A lock nut must clamp a bearing's inner ring on a 12 mm spindle, but it can't reach the ring directly; this part passes the force on. Measure from the ring's rear face, which is about 17 mm across. The housing's rear wall ends 4.4 mm behind it and has a 23 mm opening. The M12 × 1 thread starts at 4.1 mm and ends at 16.1 mm, its last millimetre tapered. The nut is 22 mm in diameter, 8 mm thick, and turned with a hook spanner from the side. Clamping force is about 3 kN, the place is dry and clean, and 24 pieces are wanted each year.

Two limits set the length. Below 4.4 mm the nut would start inside the housing wall, and a hook spanner would grip less than its full width. Above about 7 mm its 8 mm would run onto the tapered end of the thread. At 6 mm the nut stands 1.6 mm clear of the wall and wholly on good thread, which begins 1.9 mm inside the collar, so the nut tightens before it runs out of thread.

The outside is 16 mm. It presses only on the inner ring, whereas the 22 mm nut would overhang it and could rub on the bearing's fixed parts. A 12.1 mm bore passes over the thread.

It is turned from 303 stainless bar, with 0.3 mm chamfers outside. Some 71 mm² of face carry 3 kN at 42 MPa.

The part in CadQuery (millimetres):

```python
"""Lock collar."""

import cadquery as cq

BEARING_BORE = 12
SPINDLE_COLLAR = 16
COLLAR_L = 6


def ring(bore, outside, length, edge=0.3):
    sleeve = cq.Workplane("XY").circle(outside / 2).extrude(length)
    if edge:
        sleeve = sleeve.edges("%CIRCLE").chamfer(edge)
    return sleeve.cut(cq.Workplane("XY").circle(bore / 2).extrude(length))


LOCK_COLLAR = (BEARING_BORE + 0.1, SPINDLE_COLLAR, COLLAR_L)

result = ring(*LOCK_COLLAR)
```
